Design the propeller guard for a 143 g quadcopter. One part must fit all four corners, and the buyer replaces it with a screwdriver. Datum: rotor axis at the pod's flat top, x outward along the arm.

- Pod top: flat out to 11.9 mm radius, with two sockets 2.6 mm in diameter and 5.5 deep at radius 8.2, ±27°, and a 1.35 mm pilot at radius 6 on x. A 6 mm shaft tube rises on the axis; the motor's hood stands inboard.
- The blades sweep a radius of 67.7 mm, between 18 and 24 mm up.
- The craft's outermost directions lie at -36° and +54° from the arm on two corners, and mirrored on the others. Protect both.
- Room: 100 mm radius, 42 mm high.
- A drift into a wall at 0.5 m/s brings 18 mJ.
- Block as little air as possible.
- 200,000 a year.

Since one part serves mirrored corners, it must cover ±54°. I give the rail 134°, and set posts at 0 and ±53°, so that one stands close to the 54° direction on every corner; the 36° direction falls between two posts.

PA6 bends a long way before it breaks, and injection moulding makes the whole guard in one shot. The posts lean out by 5°, so it draws straight along the rotor axis.

The rail is 4 mm thick at 80 mm radius and 29.5 mm up, above the blades. The posts clear the tips by 8 mm. Spokes of 3.7 mm run low under the blades, and a 3.4 mm arc at 47.5 mm radius ties them.

The foot hugs the shaft tube. Two 2.45 mm pegs take the twist, and one sunk screw holds it down.

The drift into a wall sets these thicknesses. With spokes and posts of 2.4 mm, a rail of 2.6 mm and a tie of 2.2 mm, I estimate that 1 to 2.3 N bends a post into the blade, so such a slim guard absorbs 9 mJ at best and not the 18 asked for. At 1 N it is only 4 mJ.

So I make every rod about 1.54 times as thick as that, and the rail's 80 mm radius keeps the 8 mm to the tips. Stiffness goes with the fourth power of the thickness, so it grows 5.6 times and the guard absorbs at least 22 mJ. Four such guards weigh 16 g more than slim ones. That brings the craft to 159 g and the need to 20 mJ, which the guard still meets.

The price is paid in the air. Spokes and tie cover 6% of the blades' disc, where slim ones cover 4%, and the added weight takes about 17% more power to hover. The craft also becomes 4 mm wider.

The part in build123d (millimetres):

```python
"""Guard."""

import math
from build123d import *

DRAFT = 1.0
CLEAR = 2.0
WELL_BORE = 3.7
TUBE_D = 6
RAIL_R, RAIL_D, RAIL_Z, RAIL_ARC = 80, 4, 29.5, 134
TIE_R, TIE_D = 47.5, 3.4
SPOKE_D, SPOKE_Z, SPOKE_START, SPOKE_BEND, SPOKE_LEAN, SPOKE_ANGLE = 3.7, 2.3, 8.5, 14, 5, 53
PIP_H = 2.7  # the posts end a little above the rail
FOOT_R, FOOT_ARC = 11.8, 136
PEG_D, PEG_L, PEG_R, PEG_ANGLE, PEG_PLAY = 2.6, 5.5, 8.2, 27, 0.15
GUARD_SCREW_R, GUARD_FLOOR = 6, 1.4  # one screw, sunk in the foot
ON_BASE = (Align.CENTER, Align.CENTER, Align.MIN)


def tan(degrees):
    return math.tan(math.radians(degrees))


def pin(x, y, d, root, tip, draft=DRAFT):
    """A boss, peg or cored hole of diameter d at its tip."""
    plane, h = Plane((x, y, root), x_dir=(0.6, 0.8, 0), z_dir=(0, 0, tip - root)), abs(tip - root)
    return Solid.make_cone(d / 2 + h * tan(draft), d / 2, h, plane) if draft else Solid.make_cylinder(d / 2, h, plane)


def spoke_line():
    """Start, knee and top of a spoke's centre line, in radius and height. The post meets the rail on its inner side."""
    top = RAIL_R - RAIL_D / 2
    return [(SPOKE_START, SPOKE_Z), (top - (RAIL_Z - SPOKE_Z) * tan(SPOKE_LEAN), SPOKE_Z), (top, RAIL_Z)]


def spoke():
    start, knee, top = spoke_line()
    with BuildPart() as rod:
        with BuildLine(Plane.XZ):
            FilletPolyline(start, knee, top, radius=SPOKE_BEND)
        with BuildSketch(Plane.YZ.offset(start[0])), Locations((0, start[1])):
            Circle(SPOKE_D / 2)
        sweep()
        fillet(rod.faces().sort_by(Axis.X)[0].edges(), SPOKE_D / 2 - 0.3)
        with Locations(Location((top[0], 0, top[1]), (0, SPOKE_LEAN, 0))):
            Cone(SPOKE_D / 2, SPOKE_D / 2 - 0.35, PIP_H, align=ON_BASE)
        fillet(rod.faces().sort_by(Axis.Z)[-1].edges(), 0.5)
    return rod.part


def hoop(r, z, d, arc, edge=0):
    with BuildPart() as rail:
        with BuildSketch(Plane.XZ.rotated((0, 0, -arc / 2))), Locations((r, z)):
            Circle(d / 2)
        revolve(revolution_arc=arc)
        if edge:
            fillet([e for end in rail.faces().filter_by(GeomType.PLANE) for e in end.edges()], edge)
    return rail.part


def guard_well():
    return pin(GUARD_SCREW_R, 0, WELL_BORE - 0.2, SPOKE_Z + 1, GUARD_FLOOR)


with BuildPart() as guard:
    with BuildSketch(Plane.XZ.rotated((0, 0, -FOOT_ARC / 2))):  # foot, which hugs the shaft tube
        Polygon((TUBE_D / 2 + 0.2, 0), (FOOT_R, 0), (FOOT_R, SPOKE_Z + 0.1), (FOOT_R - 0.4, SPOKE_Z + 0.5), (TUBE_D / 2 + 0.2, SPOKE_Z + 0.5), align=None)
    revolve(revolution_arc=FOOT_ARC)
    with PolarLocations(PEG_R, 2, -PEG_ANGLE, 4 * PEG_ANGLE):
        Cylinder((PEG_D - PEG_PLAY) / 2, PEG_L, align=(Align.CENTER, Align.CENTER, Align.MAX))
    chamfer(guard.edges().group_by(Axis.Z)[0], 0.4)
    with PolarLocations(0, 3, -SPOKE_ANGLE, 3 * SPOKE_ANGLE):
        add(spoke())
    add(hoop(TIE_R, SPOKE_Z, TIE_D, 2 * SPOKE_ANGLE))
    add(hoop(RAIL_R, RAIL_Z, RAIL_D, RAIL_ARC, 0.9))
    add([guard_well(), pin(GUARD_SCREW_R, 0, CLEAR, 0, SPOKE_Z, 0)], mode=Mode.SUBTRACT)

result = guard.part
```
